This cover closes the front opening of an oil-filled gear housing on a food conveyor. Heights are from the housing's underside, widths from its centre line, depths from the cover's joint face.

- The opening is 46 mm wide and runs from 17 to 138 mm high. The face round it is about 90 mm wide and 146 mm high.
- Six M6 tapped holes lie at ±30 mm, at heights of 14, 75 and 134 mm. The screw heads are 10 mm across flats.
- A flat gasket lies in the joint, 0.4 mm thick when clamped.
- Two M10 × 1 oil plugs sit at ±14 mm, 49 mm high, each on a 14 mm sealing ring.
- A gear wheel turns 6 mm behind the joint.
- The cover may stand up to 15 mm forward.
- Oil stands against the inside up to the two plugs and splashes the rest; hot jets and caustic foam hit the outside.
- 5,000 a year.

The cover carries little load. It has to stay flat between screws about 60 mm apart and shed water. I make it in grey iron, sand-cast with the joint face down and then faced. The inside can stay flat, since the wheel keeps 6 mm away.

The plate is 84 by 140 mm and 8 mm thick. At the sides that gives the gasket a land 19 mm wide, with room for the screws outside the opening. The outer edge is rounded to 5.5 mm so that foam runs off and paint covers it. Six soft cross ribs stand 1.2 mm proud.

A cast surface is no seat for a screw or a sealing ring, so each gets a milled spot 20 mm across. The screw seats leave 5.5 mm of iron under the heads. The plug seats are cut less deep and leave 7 mm, which is seven turns of the M10 × 1 thread.

CAD program (FreeCAD, mm):

```python
"""Cover."""

import math
import FreeCAD as App
import Part
from FreeCAD import Vector

CLEARANCE = {3: 3.4, 4: 4.5, 5: 5.5, 6: 6.6, 8: 9, 10: 11}
OIL_PLUG = 10
COVER_Y, COVER_Z, COVER_T, COVER_SEAT, COVER_EDGE = 42, (4, 144), 8, 5.5, 5.5
COVER_SCREW = 6
COVER_SCREW_Y = 30
COVER_SCREW_ZS = (14, 75, 134)
COVER_PORT_Y, COVER_PORT_Z, COVER_PORT_SEAT, COVER_SPOT_D = 14, 49, 7, 20
COVER_RIBS, COVER_RIB_Z, COVER_RIB_PITCH, COVER_RIB_HIGH, COVER_RIB_R = 6, 30, 18.5, 1.2, 25
SIDES = (-1, 1)
COVER_SCREWS = [(side * COVER_SCREW_Y, z) for z in COVER_SCREW_ZS for side in SIDES]
COVER_PORTS = [(side * COVER_PORT_Y, COVER_PORT_Z) for side in SIDES]


def cover_outline(inset=0, height=0):
    radius = 9 - inset
    x = COVER_Y - inset - radius
    low, high = COVER_Z[0] + inset + radius, COVER_Z[1] - inset - radius
    corners = [(x, high, 0), (-x, high, 90), (-x, low, 180), (x, low, 270)]
    arcs = [
        Part.makeCircle(radius, Vector(cx, cy, height), Vector(0, 0, 1), angle, angle + 90)
        for cx, cy, angle in corners
    ]
    edges = []
    for i, arc in enumerate(arcs):
        before = arcs[i - 1]
        start = before.valueAt(before.LastParameter)
        end = arc.valueAt(arc.FirstParameter)
        edges += [Part.LineSegment(start, end).toShape(), arc]
    return Part.Wire(edges)


def cover_skin():
    """The cover as cast, without its stock: its joint face on z = 0, its own y up."""
    top = cover_outline(COVER_T * math.tan(math.radians(2)), COVER_T)
    cover = Part.makeLoft([cover_outline(), top], True, True)
    cover = cover.makeFillet(COVER_EDGE, [e for e in cover.Edges if e.CenterOfMass.z > COVER_T - 0.01])

    bar = Part.makeCylinder(COVER_RIB_R, 2 * COVER_Y, Vector(0, 0, -COVER_Y))
    bar = bar.rotated(Vector(0, 0, 0), Vector(0, 1, 0), 90)
    bars = [
        bar.translated(Vector(0, COVER_RIB_Z + i * COVER_RIB_PITCH, COVER_T + COVER_RIB_HIGH - COVER_RIB_R))
        for i in range(COVER_RIBS)
    ]

    # the ribs run out at 60 degrees at both ends
    middle = COVER_RIB_Z + COVER_RIB_PITCH * (COVER_RIBS - 1) / 2
    length = COVER_RIBS * COVER_RIB_PITCH + 6
    y = middle - length / 2
    wide = COVER_Y - COVER_EDGE
    narrow = wide - 4 * math.tan(math.radians(60))
    z = COVER_T - 1
    profile = Part.makePolygon([
        Vector(-wide, y, z),
        Vector(wide, y, z),
        Vector(narrow, y, z + 4),
        Vector(-narrow, y, z + 4),
        Vector(-wide, y, z),
    ])
    envelope = Part.Face(profile).extrude(Vector(0, length, 0))
    ribs = bars[0].multiFuse(bars[1:]).common(envelope)
    return cover.fuse(ribs).removeSplitter()


cutters = []
for x, y in COVER_SCREWS:
    cutters.append(Part.makeCylinder(COVER_SPOT_D / 2, COVER_T, Vector(x, y, COVER_SEAT)))
    cutters.append(Part.makeCylinder(CLEARANCE[COVER_SCREW] / 2, 2 * COVER_T, Vector(x, y, COVER_SEAT - COVER_T)))
for x, y in COVER_PORTS:
    cutters.append(Part.makeCylinder(COVER_SPOT_D / 2, COVER_T, Vector(x, y, COVER_PORT_SEAT)))
    cutters.append(Part.makeCylinder(OIL_PLUG / 2, 2 * COVER_T, Vector(x, y, COVER_PORT_SEAT - COVER_T)))

cover = cover_skin()
for cutter in cutters:
    cover = cover.cut(cutter)

result = cover.removeSplitter()
Part.show(result)
```
